Wheels and axle ends on one side of a pool cleaner, the right as seen from its front, need closing off from stones and fingers.

Datum: rear wheel axis, in the plane of the axle ends.
- Three fixed 8 mm axles: at the datum, 266 ahead, and 48 ahead and 60 up. Knocks on the wheels bend them, so their free ends should be steadied.
- A moving track surrounds the cover. Its inner face runs at radius 49.5 round the wheel axles, and at 14.6 round the upper axle; before it is stretched on, its front and rear ends lie 1.3 nearer the middle. Its edge stands 3 outboard; its inner teeth end level with the datum plane.
- Wheel faces lie 3.5 inboard.
- Fixing points on the side frame: four windows, 10.6 long and 3.1 high, at 103 and 163 ahead, 25 up and down, in walls that lie 17.5 to 19.5 inboard.
- Dealers take it off often, without loosening screws.
- It scrapes along pool walls, in sun and chlorinated water.
- Yearly need: 30,000.

The track fixes the outline: I follow its unstretched inner face with a 0.7 mm gap. Stretched over the wheels, it stands 1.3 mm further out at front and rear, so the gap there grows to 2 mm, which still keeps out fingers and all but small grit. The plate is 3 mm of ASA, moulded, and starts 0.7 mm outboard of the axle ends. That gap takes up the scatter of axles and frame. Its outer edge is rounded to 2.2 mm for scraping.

Three sockets, 12 mm across with 8.1 mm bores, reach over the last 3.3 mm of the axles and steady them under a knock.

Since dealers want no screws, four legs snap into the frame's windows. Each is 2 mm thick and about 20 mm long to its barb, and must bend 0.75 mm to enter: 1.5 × 2.1 × 0.75 / 20² = 0.6% strain, which ASA takes repeatedly if the legs' roots are rounded. Sharp roots would at least double the strain there, past the 1% or so that ASA bears often, and the legs might crack. A 0.8 mm radius round each root keeps it to about 1.3 × 0.6 = 0.8%. The barbs' backs slope at 60°, so the cover lets go when prised. Stops beside the legs bear on the frame and take a push on the middle. The wheels' axles lie 103 mm beyond them, and there about 1 N (3 × 2200 × 265 × 0.7 / 103³) bends the plate 0.7 mm, onto the axle ends and the track's teeth. A flat pool wall presses it no further, as it then meets the track's edge; a hand can press the plate until it rubs on track and wheels.

Ribs 3 mm high stiffen the plate and end 1.2 mm short of the wheels.

The part in FreeCAD (millimetres):

```python
"""Right cover. x points outboard, y to the rear and z up; the brief's datum lies at x = 179.5, y = 133, z = 55.5."""

import math
import FreeCAD as App
import Part
from FreeCAD import Vector

DRAFT = 1.0
WHEEL_Y, WHEEL_Z, WHEEL_R = 133, 55.5, 50.5
ROLLER_Y = 85
ROLLER_Z = 115.5
ROLLER_R = 15.6
BELT_IN = 1
TRACK_GRIP = 1.3  # each end is drawn this far into its wheel: the track is 5.2 short, and stretched on it has the wheels' pitch and 16 N of tension
AXLE_D = 8
COVER_X, COVER_IN, COVER_GAP, COVER_RIB = 183.2, 180.2, 0.7, 3
SNAPS = [(y, z) for y in (-30, 30) for z in (30, 81)]
SNAP_X, SNAP_W, SNAP_T, BARB = 160, 10, 2, 0.8
ROOT = 0.8  # radius at the roots of the snap legs


def lean(height, angle=DRAFT):
    return abs(height) * math.tan(math.radians(angle))


def polar(r, angle):
    return Vector(0, r * math.cos(math.radians(angle)), r * math.sin(math.radians(angle)))


def peg(at, way, d, length, draft=DRAFT):
    """A round peg or pin hole, d across at its start, that narrows along its way."""
    return Part.makeCone(d / 2, d / 2 - lean(length, draft), length, at, way)


def pad(u, v, half_u, half_v, start, end, draft=DRAFT):
    """A drafted block along x, about y = u and z = v: it has its sizes at start, and narrows toward end."""
    corners = [(1, 1), (-1, 1), (-1, -1), (1, -1), (1, 1)]
    ends = [Part.makePolygon([Vector(x, u + a * (half_u - d), v + b * (half_v - d)) for a, b in corners])
            for x, d in ((start, 0), (end, lean(end - start, draft)))]
    return Part.makeLoft(ends, True, True)


PULLEYS = [(Vector(0, WHEEL_Y - TRACK_GRIP, WHEEL_Z), WHEEL_R), (Vector(0, ROLLER_Y, ROLLER_Z), ROLLER_R), (Vector(0, TRACK_GRIP - WHEEL_Y, WHEEL_Z), WHEEL_R)]
LEAVES = [math.degrees(math.atan2((q - p).z, (q - p).y) - math.acos((r - s) / (q - p).Length)) % 360 for (p, r), (q, s) in zip(PULLEYS, PULLEYS[1:] + PULLEYS[:1])]
WRAPS = [(LEAVES[k - 1], (LEAVES[k] - LEAVES[k - 1]) % 360) for k in range(3)]


def loop(offset, x):
    arcs = [[Vector(x, 0, 0) + c + polar(r + offset, start + wrap * f) for f in (0, 0.5, 1)] for (c, r), (start, wrap) in zip(PULLEYS, WRAPS)]
    edges = []
    for arc, after in zip(arcs, arcs[1:] + arcs[:1]):
        edges.append(Part.Arc(*arc).toShape())
        edges.append(Part.LineSegment(arc[2], after[0]).toShape())
    return Part.Wire(edges)


AXLES = [(WHEEL_Y, WHEEL_Z), (-WHEEL_Y, WHEEL_Z), (ROLLER_Y, ROLLER_Z)]

inner = COVER_IN
inboard = Vector(-1, 0, 0)
cover = Part.Face(loop(-BELT_IN - COVER_GAP, inner)).extrude(Vector(COVER_X - inner, 0, 0))
cover = cover.makeFillet(2.2, [e for e in cover.Edges if e.CenterOfMass.x > COVER_X - 0.1])

# sockets for the axles' ends, ribs, and snap legs whose 60 degree backs hold about 90 N and let go when the cover is prised
parts = [peg(Vector(inner, y, z), inboard, 12, 4) for y, z in AXLES]
parts.append(pad(0, WHEEL_Z, WHEEL_Y - 5, 0.75, inner, inner - COVER_RIB))
parts += [pad(y, WHEEL_Z, 0.75, WHEEL_R - 7, inner, inner - COVER_RIB) for y in (-70, 0, 70)]
for y, z in SNAPS:
    s, t = math.copysign(1, z - WHEEL_Z), SNAP_T / 2
    leg = [(inner, t), (SNAP_X + 0.05, t - 0.1), (SNAP_X - 0.47, t + BARB), (SNAP_X - 1, t + BARB), (SNAP_X - 4, -0.1), (SNAP_X - 4, -t + 0.1), (inner, -t - 0.2)]
    outline = Part.makePolygon([Vector(x, y - SNAP_W, z + s * v) for x, v in leg + leg[:1]])
    prism = Part.Face(outline).extrude(Vector(0, 2 * SNAP_W, 0))
    parts.append(prism.common(pad(y, z, SNAP_W / 2 + 0.2, 5, inner, 150, 0.6)))
cover = cover.multiFuse(parts).removeSplitter()

roots = [e for e in cover.Edges if any((e.CenterOfMass - Vector(inner, y, z)).Length < 6 for y, z in SNAPS)]
cover = cover.makeFillet(ROOT, roots)  # the legs bend most at their roots

cover = cover.multiFuse([pad(y, z - math.copysign(4.6, z - WHEEL_Z), 4, 0.7, SNAP_X + 2, inner, -0.6) for y, z in SNAPS])  # stops on the frame
for y, z in AXLES:
    cover = cover.cut(peg(Vector(inner, y, z), inboard, AXLE_D + 0.1, 5, -DRAFT))

result = cover
Part.show(result)
```
